Under a quadcopter's battery bay hangs a shallow cover. It houses the video electronics and carries the lower half of the bearings for a hand-tilted camera ball. Millimetres, aircraft centre on the floor, z up, nose −y.

- Bay: underside z 7.8, front wall at y −24.5; bosses 3 across end at z 3.6, at (±11.7, −16) and (±11.7, 7), for 1.4 screws.
- Upper bearing half: meets at z 10.1; 3.4 spigots, 0.8 long, at (±10.4, −32.9), 1.7 screws.
- Ball: radius 9.7, axis along x at y −41, z 10.1; trunnions 5 across, to x ±14.4; O-rings 5 x 1 at x ±12.9; stop lugs 1.2 wide, radius 3.9, x 10 to 11.2, must stop pointing straight down.
- Video board: 18 x 26 x 0.8, centred y −11, runs warm; 0.6 aerial leaves toward +x at y −22.
- Downward camera: 7 x 7, lens 4.5, at y 9.

It may touch carpet on landing. 100,000 a year.

With 7.8 mm between bay and floor, the cover has to be a thin tray. I mould it in ABS with 1 mm walls, save in the cheeks, and its underside at z 1.4. Four small feet reach to z 0.2, so carpet rubs on them first.

At the front the rim stands up to the tilt axis and two cheeks run forward, each with half a bearing. The bore is 5.2 mm. The seat for the O-ring is 6.65 mm across, which squeezes the 1 mm cord by about 0.17 mm and gives the friction. A quarter notch beside each bearing lets the lug swing and stops it pointing down.

Solid cheeks would be up to 3.3 mm thick under and behind the bearings, against 1 mm elsewhere. They would sink, pull the O-ring seats out of size and hold up the moulding cycle. So each cheek has a pocket from below, 1.1 mm wide, that leaves 1 mm of plastic round the bearing, its seat and notch, and the screw well. Under the notch and round the front it is a groove 1 mm deep. Up to about 2 mm of plastic is left beside the notch and behind the screw well, which can still sink a little: the O-ring seats should be measured on the first mouldings.

Ribs hold the video board 0.9 mm off the floor, over four vent slots of 16 x 1.5 mm. A square pocket with a round window places the downward camera. Screw heads sink into wells, and flared seats lead the bosses and spigots in, so the screws don't have to locate anything.

The model, in CadQuery:

```python
"""Belly cover."""

import math
import cadquery as cq

WALL = 1  # ABS shells
PLAY = 0.2
CLEAR = 1.9
BOSS_D = 3.4
WELL_D = 3.5
SMALL_CLEAR = 1.6
SMALL_BOSS_D = 3
SMALL_WELL_D = 3
SCREW_SEAT = 0.9  # plastic under a screw's head
SPIGOT, SPIGOT_PLAY = 0.8, 0.1  # a boss enters the piece that is screwed to it so far
BAY_Z = 7.8
BALL_Y = -41
BALL_Z = 10.1
TRUNNION_D = 5
TRUNNION_X = 14.4
LUG_W, LUG_R, LUG_X = 1.2, 3.9, 11.2  # tilt stop
CHEEK_D, CHEEK_X, CHEEK_T, CHEEK_HUB_D, CHEEK_HUB_X, CHEEK_ROUND = 12.4, 10.3, 3.3, 9, 16.5, 0.7
POCKET_W = 1.1  # leaves a wall on each side of it, as the cheeks narrow downward
RING_X, RING_SEAT_D, RING_SEAT_W = 12.9, 6.65, 1.4  # for O-rings 5 x 1
BELLY_W = 29.6
BELLY_Z = 1.4
BELLY_FRONT = -30.6
BELLY_REAR = 16
BRACKET_REAR = -25.2
BELLY_FEET = [(x, y) for x in (-12, 12) for y in (-10.5, 12.5)]
BELLY_FOOT_D, BELLY_FOOT_H = 2.4, 1.2
BELLY_SCREWS = [(x, y) for x in (-11.7, 11.7) for y in (-16, 7)]
BRACKET_SCREWS = [(-10.4, -32.9), (10.4, -32.9)]  # close behind the ball
BELLY_VENT_XS, BELLY_VENT_L, BELLY_VENT_W = (-6, -2, 2, 6), 16, 1.5
BELLY_SEAT_Z = 2.7
BRACKET_SEAT_Z = BALL_Z - SPIGOT - SCREW_SEAT
VIDEO_W, VIDEO_L, VIDEO_T, VIDEO_Y, VIDEO_Z = 18, 26, 0.8, -11, 3.3
FLOW_Y, FLOW_W, FLOW_LENS_D = 9, 7, 4.5
ANTENNA_Y = -22


def lean(height, angle):
    return abs(height) * math.tan(math.radians(angle))


def post(d, z0, z1, places, draft=0.75):
    """Round posts or holes, d across at z0, that narrow toward z1 (and widen, if the draft is negative)."""
    height, origin = abs(z1 - z0), cq.Vector(0, 0, 0)
    way = cq.Vector(0, 0, 1 if z1 > z0 else -1)
    if draft:
        solid = cq.Solid.makeCone(d / 2, d / 2 - lean(height, draft), height, origin, way)
    else:
        solid = cq.Solid.makeCylinder(d / 2, height, origin, way)
    return cq.Workplane("XY", origin=(0, 0, z0)).pushPoints(places).eachpoint(lambda loc: solid.moved(loc))


def block(width, length, z0, z1, places, draft=0.75, corner=0):
    """Ribs, pads or pockets, width x length at z0, that narrow toward z1."""
    profile = cq.Sketch().push(places).rect(width, length)
    if corner:
        profile = profile.reset().vertices().fillet(corner)
    return cq.Workplane("XY", origin=(0, 0, z0)).placeSketch(profile).extrude(z1 - z0, taper=draft)


def turned(points):
    """A polygon of (x, radius) turned about x."""
    return cq.Workplane("XZ").polyline(points).close().revolve(360, (0, 0, 0), (1, 0, 0))


def across(points, width):
    """A polygon of (y, z), drawn out along x."""
    return cq.Workplane("YZ").polyline(points).close().extrude(width / 2, both=True)


def spigot_seat(d, z, places):
    """A flared seat, with its floor at z, for a boss that comes from above."""
    return post(d + SPIGOT_PLAY, z, z + SPIGOT + 0.1, places, -10)


def cheeks(inset, way):
    """Half of both cheeks: a round-ended arm with a hub on its outer side and a screw boss at its root."""
    r, x0, x1 = CHEEK_D / 2 - inset, CHEEK_X + inset, CHEEK_X + CHEEK_T - inset
    root = BELLY_FRONT + 2.2
    section = (
        cq.Workplane("XZ")
        .polyline([(x0, BALL_Z), (x1, BALL_Z), (x1 - 0.15, BALL_Z + way * 7), (x0 + 0.15, BALL_Z + way * 7)])
        .close()
        .extrude(-2 * BALL_Y)
    )
    solid = (
        cq.Workplane("YZ", origin=(CHEEK_X - 1, 0, 0))
        .moveTo(BALL_Y, BALL_Z - r)
        .lineTo(root, BALL_Z - r)
        .lineTo(root, BALL_Z + r)
        .lineTo(BALL_Y, BALL_Z + r)
        .threePointArc((BALL_Y - r, BALL_Z), (BALL_Y, BALL_Z - r))
        .close()
        .extrude(CHEEK_T + 2)
        .intersect(section)
    )
    if not inset:
        solid = solid.faces(">X").edges().filter(lambda edge: abs(edge.Center().z - BALL_Z) > 0.6 * r).fillet(CHEEK_ROUND)
    hub, end = CHEEK_HUB_D / 2 - inset, CHEEK_HUB_X - inset
    cap = turned([(x0 + 0.5, 0), (end, 0), (end, 1.5), (end - 0.2, hub - 1.1), (end - 0.7, hub - 0.6), (x1 + 0.6, hub), (x1 - 0.2, hub + 0.8), (x0 + 0.5, hub + 0.8)])
    cap = cap.intersect(cq.Workplane("XY").rect(40, 40).extrude(way * 20))
    boss = (BOSS_D + WALL if way > 0 else WELL_D + 2 * WALL + 0.2) - 2 * inset
    return (
        solid.union(cap.translate((0, BALL_Y, BALL_Z)))
        .union(post(boss, BALL_Z, BALL_Z + way * (r - 0.6), BRACKET_SCREWS[1:]))
        .mirror("YZ", union=True)
    )


def trunnion_bores(grow=0):
    """For the trunnions and friction rings, with the quarter notches that stop the tilt: they lie below, so that the upper bearing is whole."""
    bore, ring, x0, x1 = TRUNNION_D / 2 + 0.1 + grow, RING_SEAT_D / 2 + grow, RING_X - RING_SEAT_W / 2 - grow, RING_X + RING_SEAT_W / 2 + grow
    profile = [(CHEEK_X - 1, 0), (TRUNNION_X + 0.5, 0), (TRUNNION_X + 0.5, bore), (x1, bore), (x1, ring), (x0, ring), (x0, bore), (CHEEK_X - 1, bore)]
    depth = LUG_X + 0.3 - CHEEK_X + 1 + grow
    middle = LUG_W / 2 + grow - CHEEK_D / 2
    start = (CHEEK_X - 1, BALL_Y, BALL_Z)
    quarter = cq.Workplane("YZ", origin=start).center(middle, middle).rect(CHEEK_D, CHEEK_D).extrude(depth)
    notch = cq.Workplane("YZ", origin=start).circle(LUG_R + 0.3 + grow).extrude(depth).intersect(quarter)
    return turned(profile).translate((0, BALL_Y, BALL_Z)).union(notch).mirror("YZ", union=True)


def saddles(way):
    """They fill the cheeks from the bearings back to their roots."""
    front, rear = BALL_Y - CHEEK_D / 2, BELLY_FRONT + WALL / 2
    places = [(side * (TRUNNION_X + CHEEK_X) / 2, (front + rear) / 2) for side in (-1, 1)]
    return (
        block(TRUNNION_X - CHEEK_X, rear - front, BALL_Z, BALL_Z + way * CHEEK_D / 2, places, -0.75)
        .union(post(WELL_D + 2 * WALL, BALL_Z, BALL_Z + way * CHEEK_D / 2, BRACKET_SCREWS, 0))
        .intersect(cheeks(WALL / 2, way))
    )


def cheek_pockets():
    """They core the cheeks from below, a wall away from the bearings, their seats and notches, and the screw wells."""
    front, rear, low = BALL_Y - CHEEK_D / 2 - 0.5, BRACKET_SCREWS[0][1], BALL_Z - CHEEK_D / 2 - 0.1
    places = [(side * (CHEEK_X + CHEEK_T / 2), (front + rear) / 2) for side in (-1, 1)]
    return (
        block(POCKET_W, rear - front, low, BALL_Z - WALL, places)
        .cut(trunnion_bores(WALL))
        .cut(post(WELL_D + 2 * WALL + 0.3, BALL_Z, 0, BRACKET_SCREWS))
    )


def belly_body(inset=0):
    return block(
        BELLY_W - 2 * inset, BELLY_REAR - BELLY_FRONT - 2 * inset, BALL_Z, BELLY_Z + inset, [(0, (BELLY_REAR + BELLY_FRONT) / 2)], 1, 1.9 - inset
    ).union(cheeks(inset, -1))


def belly_step(reach=BELLY_W):
    """Behind the bracket the rim steps down to the underside of the bay."""
    return across([(BRACKET_REAR + 0.3, BAY_Z), (BELLY_REAR + reach, BAY_Z), (BELLY_REAR + reach, BALL_Z + 1), (BRACKET_REAR, BALL_Z + 1)], 2 * reach)


def antenna_notch():
    return block(4, 1.6, BELLY_Z - 1, BELLY_Z + WALL + 0.6, [(BELLY_W / 2 - 0.5, ANTENNA_Y)], 1)


BELLY_WELLS = [(BELLY_SCREWS, SMALL_WELL_D, SMALL_CLEAR, SMALL_BOSS_D, BELLY_SEAT_Z), (BRACKET_SCREWS, WELL_D, CLEAR, BOSS_D, BRACKET_SEAT_Z)]


def make_belly_cover():
    floor = BELLY_Z + WALL
    fittings = (
        block(VIDEO_W - 2, WALL, VIDEO_Z, BELLY_Z, [(0, VIDEO_Y + end * (VIDEO_L / 2 - 1)) for end in (-1, 1)], 0)
        .union(post(SMALL_WELL_D + 2 * WALL, BELLY_SEAT_Z + SCREW_SEAT + SPIGOT, BELLY_Z, BELLY_SCREWS, -0.75))
        .union(block(6, WALL, VIDEO_Z + VIDEO_T + 0.5, BELLY_Z, [(0, VIDEO_Y + end * (VIDEO_L / 2 + 0.1 + WALL / 2)) for end in (-1, 1)], 0))
        .union(block(WALL, 6, VIDEO_Z + VIDEO_T + 0.5, BELLY_Z, [(side * (VIDEO_W / 2 + 0.1 + WALL / 2), VIDEO_Y + 6) for side in (-1, 1)], 0))
        .union(block(FLOW_W + PLAY + 2 * WALL, FLOW_W + PLAY + 2 * WALL, floor + 2.8, BELLY_Z, [(0, FLOW_Y)], 0))
        .cut(block(FLOW_W + PLAY, FLOW_W + PLAY, floor, BAY_Z, [(0, FLOW_Y)], 0))
        .intersect(belly_body(WALL / 2))
    )
    belly = (
        belly_body()
        .cut(belly_body(WALL))
        .union(saddles(-1))
        .union(fittings)
        .cut(trunnion_bores())
        .cut(cheek_pockets())
        .cut(belly_step())
        .union(post(BELLY_FOOT_D, BELLY_Z, BELLY_Z - BELLY_FOOT_H, BELLY_FEET, 8))
    )
    for places, well, hole, boss, seat in BELLY_WELLS:
        belly = (
            belly.cut(post(well, seat, BELLY_Z - 0.5, places, -0.75))
            .cut(post(hole, seat, seat + SCREW_SEAT, places, 0))
            .cut(spigot_seat(boss, seat + SCREW_SEAT, places))
        )
    vents = (  # under the video board
        cq.Workplane("XY", origin=(0, 0, BELLY_Z))
        .pushPoints([(x, VIDEO_Y) for x in BELLY_VENT_XS])
        .slot2D(BELLY_VENT_L, BELLY_VENT_W, 90)
        .extrude(WALL)
    )
    return (
        belly.cut(vents)
        .cut(post(FLOW_LENS_D + PLAY, BELLY_Z - 1, floor + 0.5, [(0, FLOW_Y)], 0))
        .cut(antenna_notch())
    )


result = make_belly_cover()
```
